We need the removable half of the housing round a bench robot's shoulder. Measure heights from the bench and depth from the vertical plane through the base axis, where the fixed half meets it.

- The fixed half has a lip that starts 1.9 mm under the outer surface and reaches 3 mm past the plane. Four posts for 2.9 mm tapping screws stand at heights 132 and 212, 80 mm to each side; their ends lie 4 mm on your side.
- Below is a round foot, 142 mm across and 22 mm high, which turns against the housing.
- A 3 mm gloss plate closes the end, centred at height 168 and depth 105, facing 12° upward. Four 6 × 3 mm magnets stand on its back, in a rectangle 144 high and 116 wide. It opens without tools, for the boards.

A fan blows 17 m³/h in from behind, and the air must get out past no finger. No screw may show. Forty a year.

The curved wall, lugs and magnet seats make one awkward piece, and forty a year don't justify a mould, so it is sintered in PA12 and painted.

The wall is 2.5 mm, thinned to a 1.6 mm tongue over the other half's lip, with 0.3 mm of play. Four lugs, 3 mm thick, lie on the posts. Their screws are driven through the open end, so the plate hides them.

The plate lies in a 3 mm recess. Behind it, four bosses have pockets of 6.4 × 6 mm. A magnet is glued in the bottom 3 mm, and the plate's own magnet drops into the rest, which also locates the plate.

The plate lies flush, with 0.4 mm round it, which gives no finger a hold. So that it opens without tools, the cover's lower rim has a nail notch 20 mm wide and 4.5 mm deep from the end, reaching up to 3 mm in under the plate. A nail is some 0.5 mm thick, and finds 4.5 − 3 = 1.5 mm of room behind the plate. That leaves 1.5 mm of the 3 mm ledge behind the notch.

Seven slots of 52 × 3 mm let the air out: about 1,080 mm², or 4.4 m/s at the fan's full flow. Fingers don't pass 3 mm.

Round the foot the wall runs out to a thin inner edge. It is hidden and carries nothing, so I accept it.

CAD program (CadQuery, mm):

```python
"""Shoulder cover. X is the height above the bench. Y is 0 at the plane through the base axis, and the depth runs toward -Y. +Z is the back, where the fan is."""

import math
import cadquery as cq

SHOULDER_HEIGHT = 206
SEAM_1 = 23
SEAM_2 = 102
WALL = 2.5
SEAM_GAP = 0.4
LAP = 3
TONGUE = 1.6
FOOT_R = 71
NECK_R = 72
FACE_END = (168, -105, -78)
CAP = 3
FACE_INSET = 1.6
POST = 9
POST_FLOOR = 3
COVER_LUGS, LUG_Y = [(x, z) for x in (132, 212) for z in (-80, 80)], -4
MAGNETS = [(u, v) for u in (-72, 72) for v in (-58, 58)]
VENT, VENT_PITCH, OUTLET_AT, OUTLET_LENGTH, OUTLETS = 3, 5, (104, -42), 52, 7
NOTCH_TOP, NOTCH_WIDTH, NOTCH_DEPTH = -101.2, 20, 4.5  # top edge from the end's centre, 3 above the plate's lower edge; depth from the end


def heading(angle):
    """The direction at an angle from X in the XY plane."""
    return cq.Vector(math.cos(math.radians(angle)), math.sin(math.radians(angle)), 0)


def oval(a, b=None, n=2):
    """A section of half sizes a, in the XY plane, and b, along Z. n: 2 is an ellipse, 3 is full."""
    return lambda c, s: (abs(c / a) ** n + abs(s / (b or a)) ** n) ** (-1 / n)


def eased(stations, values, x):
    """A fair curve through the values at the stations."""
    last = len(stations) - 1
    k = min(max(sum(station <= x for station in stations) - 1, 0), last - 1)
    h = stations[k + 1] - stations[k]
    p, q = ((values[j] - values[i]) / (stations[j] - stations[i]) * h for i, j in ((max(k - 1, 0), k + 1), (k, min(k + 2, last))))
    t = (x - stations[k]) / h
    if not 0 <= t <= 1:
        return values[k] + p * t if t < 0 else values[k + 1] + q * (t - 1)
    return (1 - t) ** 2 * ((1 + 2 * t) * values[k] + t * p) + t * t * ((3 - 2 * t) * values[k + 1] + (t - 1) * q)


def limb(along, rows, low=-math.inf):
    """A body along "x" or "y" through rows (station, centre, section), as the distance and the way out to a point.
    Past low it closes as a barrel."""
    stations, centres, sections = zip(*rows)

    def away(x, y, z):
        s, u = (x, y) if along == "x" else (y, x)
        past = s - max(s, low)
        u = u - eased(stations, centres, s) or 1e-6
        w = math.hypot(z, past)
        r = math.hypot(u, w)
        d = r - eased(stations, [section(u / r, w / r) for section in sections], s)
        return d, ((past / r, u / r, z / r) if along == "x" else (u / r, past / r, z / r))
    return away


def pebble(x0, y0, n, *flats):
    """A symmetric body of flats (angle round Y, lean toward Y, distance from the centre), its edges rounded as n says."""
    sides = []
    for a, lean, d in flats:
        out = heading(lean) / d
        for t in {a, -a}:
            turn = math.radians(t)
            sides.append((out.x * math.cos(turn), out.y, -out.x * math.sin(turn)))

    def away(x, y, z):
        shares = [max((x - x0) * p + (y - y0) * q + z * r, 1e-3) for p, q, r in sides]
        size = sum(share ** n for share in shares) ** (1 / n)
        out = [sum((share / size) ** (n - 1) * side[k] for share, side in zip(shares, sides)) for k in range(3)]
        slope = math.hypot(*out)
        return (size - 1) / max(slope, 0.006), [v / slope for v in out]
    return away


def end_gate(end):
    x, y, angle = end
    return x, y, angle + 90, angle - 90


def end_plane(end, depth=0):
    """The plane of an end, or one so much deeper. It looks out."""
    x, y, angle = end
    return cq.Plane(cq.Vector(x, y, 0) - heading(angle) * depth, heading(angle + 90), heading(angle))


class Skin:
    """A trunk, with branches blended on and trims rounded off by their radii. It is lofted along runs of gates
    (x, y, left angle, right angle): sections about a point, folded at a fork so that three runs meet in a saddle."""

    def __init__(self, trunk, branches, trims, runs):
        self.trunk, self.branches, self.trims, self.runs = trunk, branches, trims, runs
        self.met = {}

    def away(self, x, y, z):
        d, way = self.trunk(x, y, z)
        for branch, radius in self.branches:
            e, other = branch(x, y, z)
            k = 1 + radius * (1 - sum(a * b for a, b in zip(way, other)))
            d = min(d, e) - max(k - abs(d - e), 0) ** 2 / (4 * k)
        for trim, k in self.trims:
            e = trim(x, y, z)[0]
            d = max(d, e) + max(k - abs(d - e), 0) ** 2 / (4 * k)
        return d

    def reach(self, start, way):
        """How far the surface is from a point inside, and its normal where it is met."""
        if (start, way) in self.met:
            return self.met[start, way]
        at = lambda r: [p + r * w for p, w in zip(start, way)]
        r, d = 0, self.away(*start)
        while d < 0:
            before, inside, r = r, d, r + max(-0.9 * d, 2)
            d = self.away(*at(r))
        while abs(d) > 1e-6:
            before, inside, r = r, d, r - d * (r - before) / (d - inside)
            d = self.away(*at(r))
        x, y, z = at(r)
        normal = cq.Vector(self.away(x + 0.01, y, z) - d, self.away(x, y + 0.01, z) - d, self.away(x, y, z + 0.01) - d).normalized()
        self.met[start, way] = r, normal
        return r, normal

    def point(self, start, way, depth):
        r, normal = self.reach(start, way)
        return cq.Vector(start) + cq.Vector(way) * (r - depth / normal.dot(cq.Vector(way)))

    def half_section(self, x, y, angle, depth, steps=24):
        c, s = math.cos(math.radians(angle % 360)), math.sin(math.radians(angle % 360))
        ways = [(c * math.sin(t), s * math.sin(t), math.cos(t)) for t in (k * math.pi / steps for k in range(steps // 2 + 1))]
        top = [self.point((x, y, 0), way, depth) for way in ways]
        normal = self.reach((x, y, 0), ways[0])[1]
        lead = cq.Vector(c, s, -(normal.x * c + normal.y * s) / normal.z) * (top[0].z * math.pi / steps)
        points = top + [cq.Vector(p.x, p.y, -p.z) for p in top[-2::-1]]
        return cq.Edge.makeSpline(points, tangents=[lead, cq.Vector(-lead.x, -lead.y, lead.z)], parameters=list(range(steps + 1)), scale=False)

    def section(self, gate, depth):
        return cq.Wire.assembleEdges([self.half_section(*gate[:2], angle, depth) for angle in gate[2:]])

    def between(self, a, b, t):
        """The gate that lies a share t of the way from a to b, on both flanks."""
        mix = lambda p, q: p + (q - p) * t
        flank = lambda gate, side: self.point((*gate[:2], 0), heading(gate[side]).toTuple(), 0)
        centre = mix(cq.Vector(*a[:2], 0), cq.Vector(*b[:2], 0))
        aims = [mix(flank(a, side), flank(b, side)) - centre for side in (2, 3)]
        return (centre.x, centre.y, *(math.degrees(math.atan2(aim.y, aim.x)) for aim in aims))

    def lofts(self, depth):
        """The faces along the runs, without the flat ends."""
        faces = []
        for run in self.runs:
            steps = {3: 12, 4: 8}[len(run)]
            gates = [self.between(a, b, k / steps) if k else a for a, b in zip(run, run[1:]) for k in range(steps)] + [run[-1]]
            loft = cq.Solid.makeLoft([self.section(gate, depth) for gate in gates])
            faces += [side for side in loft.Faces() if side.geomType() != "PLANE"]
        return faces

    def solid(self, depth=0, wall=0):
        """All that lies deeper than depth, or only a wall of it."""
        ends = [gate for run in self.runs for gate in (run[0], run[-1])]
        rims = [cq.Face.makeFromWires(self.section(gate, depth), [self.section(gate, depth + wall)] if wall else [])
                for gate in ends if sum(other[:2] == gate[:2] for other in ends) == 1]
        faces = rims + self.lofts(depth) + (self.lofts(depth + wall) if wall else [])
        return cq.Solid.makeSolid(cq.Shell.makeShell(faces))


SHOULDER_SKIN = Skin(
    pebble(160, -20, 18, (0, -2, 128), (44, 5, 132), (90, 4, 93), (0, -22, 142), (35, -25, 134), (90, -13, 120), (144, -39, 133),
           (22, 20, 153), (66, 20, 130), (90, 45, 136), (0, 90, 110)),
    [(limb("y", [(50, SHOULDER_HEIGHT, oval(80, 83)), (SEAM_2, SHOULDER_HEIGHT, oval(NECK_R))], low=72), 13)],
    [(limb("x", [(SEAM_1, 0, oval(FOOT_R)), (46, -12, oval(128, 81, 2.4)), (90, -40, oval(185, 96, 2.8)), (290, -60, oval(300, 140, 2.8))]), 10)],
    [[(130, -14, 0, -138), (150, -58, 5, -154), end_gate(FACE_END)],
     [(130, -14, 125, 0), (160, 50, 140, 5), (182, 76, 162, 1), (SHOULDER_HEIGHT, SEAM_2, 180, 0)],
     [(130, -14, 222, 125), (70, -14, 241, 112), (SEAM_1, -14, 270, 90)]])


def cover_side(grow):
    return cq.Workplane("XY").box(400, 200, 300, centered=False).translate((-50, grow - 200, -150))


def rebated_half(skin, side):
    """The wall on a cover's side, and the room to clear where the lip lies."""
    wall = cq.Workplane(obj=skin.solid(0, WALL)).intersect(side(-SEAM_GAP / 2))
    rebate = cq.Workplane(obj=skin.solid(TONGUE)).cut(side(-LAP - SEAM_GAP))
    return wall, rebate


def cap_recess(skin, end, inset, depth=CAP):
    """The room within an end's outline, from 1 outside the end to the depth."""
    out = heading(end[2])
    outline = cq.Face.makeFromWires(skin.section(end_gate(end), inset), [])
    return cq.Workplane(obj=cq.Solid.extrudeLinear(outline.translate(out), out * -(depth + 1)))


face = end_plane(FACE_END)
seat = end_plane(FACE_END, 1)
lug_plane = cq.Plane((0, LUG_Y, 0), (1, 0, 0), (0, -1, 0))

# the rim behind the plate, with arms and posts for the magnets
ribs = cq.Workplane(seat).circle(140).extrude(-CAP - 2).cut(cap_recess(SHOULDER_SKIN, FACE_END, 7, CAP + 4))
for u, v in MAGNETS:
    arm = (
        cq.Workplane(seat)
        .transformed(offset=(1.13 * u, 1.13 * v, 0), rotate=(0, 0, math.degrees(math.atan2(v, u))))
        .rect(24, 9)
        .extrude(-CAP - 2)
    )
    ribs = ribs.union(arm)
ribs = ribs.union(cq.Workplane(seat).pushPoints(MAGNETS).circle(11 / 2).extrude(-CAP - 7))

# the lugs at the seam
ribs = ribs.union(cq.Workplane(lug_plane).pushPoints(COVER_LUGS).circle(POST / 2).extrude(POST_FLOOR))
for x, z in COVER_LUGS:
    ribs = ribs.union(cq.Workplane(lug_plane).center(x, 1.125 * z).rect(8, 0.25 * abs(z)).extrude(POST_FLOOR))

# ends ribs and posts within the wall
ribs = ribs.intersect(cq.Workplane(obj=SHOULDER_SKIN.solid(WALL / 2)))

wall, rebate = rebated_half(SHOULDER_SKIN, cover_side)
cover = ribs.union(wall).cut(rebate).cut(cap_recess(SHOULDER_SKIN, FACE_END, FACE_INSET))

# lets a nail in under the plate, through the lower rim
cover = cover.cut(cq.Workplane(face).center(NOTCH_TOP - 10, 0).box(20, NOTCH_WIDTH, 2 * NOTCH_DEPTH))

# a row of slots, too narrow for a finger
cover = cover.cut(
    cq.Workplane("XY", origin=(*OUTLET_AT, 70))
    .rarray(VENT_PITCH, 1, OUTLETS, 1)
    .slot2D(OUTLET_LENGTH, VENT, 90)
    .extrude(30)
)

cover = cover.cut(cq.Workplane(end_plane(FACE_END, CAP)).pushPoints(MAGNETS).circle(6.4 / 2).extrude(-6))
cover = cover.cut(cq.Workplane(lug_plane).pushPoints(COVER_LUGS).circle(3.3 / 2).extrude(POST_FLOOR))

result = cover
```
